A hook's safety latch must shut by itself. Please design its spring; we need 6,000 a year, two for each hoist.

The latch is a sheet channel on a 3 mm rivet, 14.4 mm wide inside. The inner face of its back is 4.2 mm from the rivet's axis, and the back is 31 mm long. In the middle of the channel stands the hook's lug, 3 mm thick, through which the rivet passes. The hook's neck lies on the channel's open side, within reach of the pivot.

The latch opens by up to 56°. Shut, it should press on the hook's tip with about 3 N at its end: enough to close it in any position, yet easy for a thumb. Expect water and grit.

The lug blocks the middle of the rivet, so the spring is a double one. A coil sits on each side, a bridge between them bears on the hook's neck, and two legs push on the latch's back. The push stays even, and nothing needs hooking in.

It is CNC formed from 0.8 mm spring steel wire and phosphated. The coils are 7.6 mm over the wire, which fits inside the 4.2 mm to the latch's back. Each has about 5.4 turns. They start 1.7 mm from the middle, 0.2 mm clear of the lug, and end at 6.9 mm, inside the channel's 7.2.

Both coils together give 2 × 206,000 × 0.8⁴ / (64 × 6.8 × 5.44), or 71 N mm per radian. Formed 70° wider open than they sit, they press with about 87 N mm, or 2.8 N at 31 mm. The legs are 16 mm long, and the bridge's corners have an inside radius of 1.5 wire diameters.

The part in CadQuery (millimetres):

```python
"""Latch spring."""

from math import cos, radians, sin
import cadquery as cq

COIL_LEAD = 6  # degrees over which a coil eases into its pitch
LATCH_WIRE, LATCH_COIL_R, LATCH_WRAP, LATCH_LEG, LATCH_BRIDGE = 0.8, 3.4, 5 * 360 + 160, 16, 8
LATCH_LUG_W = 3


def wire_path(rows, start, heading, toward):
    """The centre line of a bent wire, in lines and arcs; a bend with a pitch is a coil."""
    at, edges = start, []
    for word, amount, *bend in rows:
        if word == "TURN":
            turn = radians(amount)
            toward = toward * cos(turn) + heading.cross(toward) * sin(turn)
        elif word == "FEED":
            end = at + heading * amount
            edges.append(cq.Edge.makeLine(at, end))
            at = end
        else:
            radius, pitch = bend
            begin, ahead, axis = at, heading, heading.cross(toward)
            lead, arcs = (COIL_LEAD, 2 * int(amount // 90 + 1)) if pitch else (0, int(amount // 91) + 1)
            angles = [lead + (amount - 2 * lead) * k / arcs for k in range(arcs + 1)]
            for angle in angles + [amount] if pitch else angles[1:]:
                rise = pitch * amount / 360 * min((angle - lead / 2) / (amount - lead), 1)
                a = radians(angle)
                end = begin + (toward * (1 - cos(a)) + ahead * sin(a)) * radius + axis * rise
                edges.append(cq.Edge.makeTangentArc(at, heading, end))
                at, heading = edges[-1].positionAt(1), edges[-1].tangentAt(1)
            toward = axis.cross(heading).normalized()
    return cq.Wire.assembleEdges(edges)


def bent_wire(d, rows, start, heading, toward):
    path = cq.Workplane(obj=wire_path(rows, start, heading, toward))
    return (
        cq.Workplane(cq.Plane(origin=start, normal=heading))
        .circle(d / 2)
        .sweep(path, transition="transformed")
    )


def way(angle):
    return cq.Vector(cos(radians(angle)), 0, sin(radians(angle)))


def latch_wire():
    """A double torsion spring: two legs on the latch's back, the bridge on the hook's neck."""
    pitch, inner, knee, lean = LATCH_WIRE + 0.01, LATCH_LUG_W / 2 + 0.6, 2 * LATCH_WIRE, 1.5
    right, left = (("BEND", LATCH_WRAP, LATCH_COIL_R, hand * pitch) for hand in (1, -1))
    bridge = [
        ("FEED", LATCH_BRIDGE),
        ("TURN", 90),
        ("BEND", 90, knee, 0),
        ("FEED", 2 * (inner - knee)),
        ("BEND", 90, knee, 0),
        ("FEED", LATCH_BRIDGE),
        ("TURN", -90),
    ]
    start = way(-90 - lean) * LATCH_COIL_R + way(-lean) * LATCH_LEG + cq.Vector(0, -inner - pitch * LATCH_WRAP / 360, 0)
    rows = [("FEED", LATCH_LEG), right, *bridge, left, ("FEED", LATCH_LEG)]
    return LATCH_WIRE, rows, start, way(-lean) * -1, way(90 - lean)


result = bent_wire(*latch_wire())
```
